- Covers the fan of an enclosed motor, lets air in from behind and sends it forward along the frame's fins.
- Datum: where rear bearing shield and frame meet, on the shaft's axis. Lengths run back from it.
- Shield: three ears, at the top and 120 degrees to each side, 108.1 mm in radius and 22 mm long. Each has a radial M5 thread at 14 mm. Between the ears its rim has a radius of 98 mm.
- Fan: 170 mm across, from 29 to 73 mm, turning at about 2,900 rpm in either direction.
- Fins: they end 8 mm in front of the datum and reach a radius of 108 mm.
- Safety: a 12 mm test finger must not get in anywhere.
- Room: up to 144 mm back; the customer's base may lie 112 mm below the axis.
- Setting: dusty plant rooms, up to 40 °C, sometimes hosed down.
- Output: 20,000 a year.

The air needs wide openings and the test finger sets their limit. I deep-draw the cowl in one piece from 1.6 mm DC01 steel, pierce it after drawing so that the holes keep their shape, and paint it.

The grille has 145 square holes of 8 mm with rounded corners, on a 10.5 mm pitch. Across the corners they measure 10.5 mm, under the finger's 12. Together they open about 92 cm². The ring at the mouth has less than 68 cm², so the grille is not the tightest place.

The outside is 220 mm across, which stays 2 mm above a base at sole height. The inside, 108.4 mm in radius, slides over the ears with 0.3 mm of play and leaves 10.4 mm round the shield's rim for the air. The front edge reaches 3 mm past that rim.

The back narrows in a cone and ends at 104 mm, well inside the limit. That leaves 29 mm between fan and grille for air to spread. Three 5.5 mm holes take the screws.

The model, in build123d:

```python
"""Fan cowl. x runs back along the shaft's axis and z points up; the brief's datum lies at x = 276."""

from math import hypot
from build123d import *

SCREW = {4: (0.7, 4.5, 8, 3.1), 5: (0.8, 5.5, 9.5, 3.7)}  # pitch, clearance hole, pan head across and high
LUG_ANGLES = (0, 120, 240)
COWL_X0, COWL_X1, COWL_X2, COWL_R, COWL_END_R, COWL_T, COWL_SCREW_X = 273, 352, 380, 110, 85, 1.6, 290
MESH, MESH_PITCH, MESH_R = 8, 10.5, 71  # grille
GRILLE = [(i * MESH_PITCH, j * MESH_PITCH) for i in range(-7, 8) for j in range(-7, 8) if hypot(i, j) * MESH_PITCH < MESH_R]
COWL_SCREWS = [Rot(a, 0, 0) * Pos(COWL_SCREW_X, 0, COWL_R) for a in LUG_ANGLES]


def outline(*corners):
    """A polygon through (u, v), or (u, v, radius) where the corner is rounded."""
    points = [c[:2] for c in corners]
    clockwise = sum(a[0] * b[1] - b[0] * a[1] for a, b in zip(points, points[1:] + points[:1])) < 0
    with BuildSketch() as shape:
        Polygon(*(points[::-1] if clockwise else points), align=None)
        for u, v, r in (c for c in corners if len(c) == 3):
            fillet(shape.vertices().sort_by_distance((u, v, 0))[0], r)
    return shape.sketch


def across(x):
    return Plane.YZ.offset(x)


def cowl_form(inset=0, mouth=COWL_X0):
    shift = inset * (hypot(COWL_X2 - COWL_X1, COWL_R - COWL_END_R) - (COWL_X2 - COWL_X1)) / (COWL_R - COWL_END_R)
    drop = inset * (hypot(COWL_X2 - COWL_X1, COWL_R - COWL_END_R) - (COWL_R - COWL_END_R)) / (COWL_X2 - COWL_X1)
    with BuildPart() as form:
        revolve(outline((mouth, 0), (mouth, COWL_R - inset), (COWL_X1 - shift, COWL_R - inset, 10 - inset),
                        (COWL_X2 - inset, COWL_END_R - drop, 6 - inset), (COWL_X2 - inset, 0)), Axis.X)
    return form.part


with BuildPart() as cowl:
    add(cowl_form())
    add(cowl_form(COWL_T), mode=Mode.SUBTRACT)
    with BuildSketch(across(COWL_X2)):
        with Locations(*GRILLE):
            RectangleRounded(MESH, MESH, 1)
    extrude(amount=-COWL_T, mode=Mode.SUBTRACT)
    with Locations(*COWL_SCREWS):
        Hole(SCREW[5][1] / 2, 3)

result = cowl.part
```
